On each side of a drone's camera bridge, two thin upright trusses stand side by side over a rail. They need a strip along their sloping top edges, to tie them together and keep them upright. That makes 60 strips a year.

Measure along the slope from its low end, at the nose. The slope is 154 mm long and rises at 7°; the next plate begins at 156 mm. The trusses are 2 mm thick and their mid-planes are 14 mm apart. Each has tabs, 10 mm wide and 2 mm high, at 62 and 128 mm.

Between the trusses, below the 80.6 mm mark, is an upright M3 screw with a 5.7 mm button head. It goes in, and comes out for service, after the strip is bonded. A hard landing compresses the strip with some 50 N. It is outdoors, in dew.

A flat strip of 2 mm phenolic laminate, routed like the sheet parts round it, is all this joint needs. It is 150 mm long, so it covers nearly the whole slope and stays clear of the next plate. At 22 mm wide it overhangs each truss by 3 mm, which gives the adhesive a fillet on both sides.

Four slots, 11.7 × 2.2 mm, lie 7 mm either side of the centre line, at 62 and 128 mm. Their ends are round from the cutter, and the extra length lets the square tabs in.

The hole at 80.6 mm is 9 mm across. The screw's head is 5.7 mm, and it passes at 7° to the hole's axis, so this leaves room for the head and its key.

At the hole (22 - 9) × 2 = 26 mm² remains, and 50 N gives only 1.9 MPa. The corners are rounded to 4 mm.

The model, in CadQuery:

```python
"""Truss cap."""

import math
import cadquery as cq

CLAMP_H = 17
PLY = 2
SLOT_L = 11.7
SLOT_W = 2.2
DAMPER_H = 13
DAMPER_YS, BRIDGE_Y = (-485, -323), -388
BRIDGE_Z, BRIDGE_TOP = CLAMP_H + DAMPER_H + PLY, 54  # top of its floor and of its webs
TRUSS_NOSE = -565
TRUSS_X = 7
TRUSS_FLAT = 24
TRUSS_TIP = 3
TRUSS_SLOPE = math.degrees(math.atan2(BRIDGE_TOP - BRIDGE_Z - TRUSS_TIP, BRIDGE_Y - TRUSS_FLAT - TRUSS_NOSE))
TRUSS_CAP_TABS = (62, 128)
TRUSS_CAP_L = 150
STRIP_W = 22
SIDES = (-1, 1)


reach = (DAMPER_YS[0] - TRUSS_NOSE) / math.cos(math.radians(TRUSS_SLOPE))
cap = (
    cq.Workplane("XY")
    .box(TRUSS_CAP_L, STRIP_W, PLY, centered=(False, True, True))
    .edges("|Z")
    .fillet(4)
    .faces(">Z")
    .workplane(origin=(0, 0, 0))
    .pushPoints([(reach, 0)])
    .hole(9)  # the driver reaches the damper's screw here
    .faces(">Z")
    .workplane(origin=(0, 0, 0))
    .pushPoints([(x, s * TRUSS_X) for x in TRUSS_CAP_TABS for s in SIDES])
    .slot2D(SLOT_L, SLOT_W)
    .cutThruAll()
)

result = cap
```
